Round the spinning blades of a robotic mower, this part keeps fingers and feet out and lets grass in from ahead. It hangs from the cutter's housing and rises and falls with it. Heights count from the underside of the blades, whose tips sweep a radius of 100 mm; the disc above them has a radius of 88 mm and reaches 10 mm up, its bosses at 76 mm radius 11 mm. Hub and screw heads fill the middle out to 20 mm radius. The housing's face lies at 26 mm, with four pilot holes for 3.5 mm screws on a 29.5 mm radius at 45 degrees. Outside 33.4 mm radius that face also clamps a rubber lip 1.2 mm thick. A caster sweeps past 111 mm ahead of the axis. A root may push on the front edge with 50 N, at peak 91 N. Yearly need: 20,000.

The guard is a dish: a roof over the disc and a skirt that hangs 6 mm below the blades, about 4 mm outside their tips. A closed skirt would flatten the grass, so ahead it becomes a comb of 25 slots, 4 mm wide, too fine even for a small child's finger, which is about 5.6 mm thick. The blade tips run only 7.5 mm behind the comb's face. Slots of 7 mm would stop the whole of an adult's finger, but a small child's would pass and meet the blades, and an adult's fingertip might too: ISO 13857 asks for 20 mm behind slots of 6 to 8 mm, and for 2 mm behind slots of up to 4 mm. The price is grass: the slots add up to 100 mm of open width, where 7 mm slots would give 175 mm. Whether enough comes in is to be tested.

Each tooth is 4.2 mm deep and, at its gusset to the roof, about 7.4 mm wide. Below the gusset 10 mm stand free, so 50 N at the tip make 500 N mm and about 23 MPa, which PP with 30 % glass carries. The peak of 91 N makes about 42 MPa, against a limit of some 70 MPa, and is to be tested.

At the comb's ends a root pushes a tooth almost sideways. There the gusset, 2 mm thick, hardly helps, and 18 mm stand free up to the slot's end, where the tooth is 7.6 mm wide: 50 N make 900 N mm and about 22 MPa, and 91 N about 40 MPa. This too speaks for the 4 mm slots: between slots of 7 mm the tooth would be 4.6 mm wide there, and the peak would make about 111 MPa and break it.

The comb's outer radius is 107.8 mm, which clears the caster. The roof is 2.5 mm thick, with twelve ribs on top. Round the mounting face a step 1.2 mm deep holds the rubber lip, so the screws pull plastic onto plastic and don't crush it. The guard is injection moulded; the core forms the slots.

CAD program (CadQuery, mm):

```python
"""Blade guard, about the disc's axis, its front toward -x; the underside of the blades lies at z = 48. Its skirt rides with the cutter and reaches 6 under the blades all round; ahead it is a comb, which lets the grass in."""

import math
import cadquery as cq

WALL = 3
GROUND = 8  # the height at which the mower's wheels stand
BLADE_Z = GROUND + 40
CUT_R = 100
CUP_Z = BLADE_Z + 26
GUARD_SCREW_R = 29.5
GUARD_HEM, COMB = BLADE_Z - 6, (4, 6, 25)  # width (at most 4, to keep fingers off the blades), pitch in degrees and number of the slots that let the grass in
TOOTH_SWELL, TOOTH_GUSSET = 0.8, (24, 3, 2)  # what the teeth add to each face of the skirt; their gussets' reach, height over the blades and thickness


def lean(height, draft):
    return abs(height) * math.tan(math.radians(draft))


def side_view(corners):
    """A side view through corners (x, z) or (x, z, corner radius)."""
    points = [c[:2] for c in corners]
    view = cq.Sketch().polygon(points + points[:1])
    for c in corners:
        if len(c) > 2:
            corner = cq.selectors.NearestToPointSelector((c[0], c[1], 0))
            view = view.reset().vertices(corner).fillet(c[2])
    return cq.Workplane("XZ").placeSketch(view.reset())


def prism(length, width, z0, z1, draft=1):
    """A rectangle at z0, narrowing toward z1 by the draft."""
    inset = lean(z1 - z0, draft)
    return (
        cq.Workplane("XY", origin=(0, 0, z0))
        .rect(length, width)
        .workplane(offset=z1 - z0)
        .rect(length - 2 * inset, width - 2 * inset)
        .loft(ruled=True)
    )


def ring_of(part, r, start, pitch, count):
    """Copies of a part at radius r, turned about z."""
    shape = part.val()
    return (
        cq.Workplane("XY")
        .polarArray(r, start, pitch, count, fill=False)
        .eachpoint(lambda loc: shape.moved(loc))
    )


LIP_T = 1.2

b, r = BLADE_Z, CUT_R + 4
width, pitch, count = COMB
reach, clear, thick = TOOTH_GUSSET
span = pitch * (count - 1)
front = 180 - span / 2

guard = side_view([
    (24, CUP_Z),
    (33.3, CUP_Z),
    (33.4, CUP_Z - LIP_T),
    (45, CUP_Z - LIP_T),
    (54, b + 18.5),
    (r + 1.6, b + 18.5, 6),
    (r + WALL, GUARD_HEM),
    (r + 0.4, GUARD_HEM),
    (r - 1, b + 16, 3.5),
    (53, b + 16),
    (44, CUP_Z - 3.5),
    (24, CUP_Z - 3.5),
]).revolve(360, (0, 0, 0), (0, 1, 0))

ribs = ring_of(prism(r - 8 - 55, 1.6, b + 17.5, b + 21.5, 0.6), (55 + r - 8) / 2, 0, 30, 12)

# The teeth meet the roots and stones that pass under the shell: they are deeper than the skirt, and each has a gusset to the roof.
inner, outer = r + 0.4 - TOOTH_SWELL, r + WALL + TOOTH_SWELL
teeth = (
    side_view([(inner, GUARD_HEM), (outer, GUARD_HEM), (outer - 1.3, b + 17.5, 4), (inner - 1.3, b + 17.5)])
    .revolve(span, (0, 0, 0), (0, 1, 0))
    .rotate((0, 0, 0), (0, 0, 1), front)
)
gusset = (
    side_view([(r, b + clear), (r, b + 16.5), (r - reach, b + 16.5), (r - 6, b + 10, 6)])
    .extrude(2 * thick)
    .translate((0, thick, 0))
    .intersect(prism(reach + 2, thick, b + 17, b, 0.6).translate((r - reach / 2, 0, 0)))
)
gussets = ring_of(gusset, 0, front + pitch / 2, pitch, count - 1)

comb_slots = ring_of(prism(10, width, GUARD_HEM - 1, b + 12, 1), r, front, pitch, count)
screw_hole = cq.Workplane(obj=cq.Solid.makeCone(2 - lean(6, 0.5), 2, 6, pnt=cq.Vector(0, 0, CUP_Z - 5)))
guard_screws = ring_of(screw_hole, GUARD_SCREW_R, 45, 90, 4)

result = guard.union(ribs).union(teeth).union(gussets).cut(guard_screws).cut(comb_slots)
```
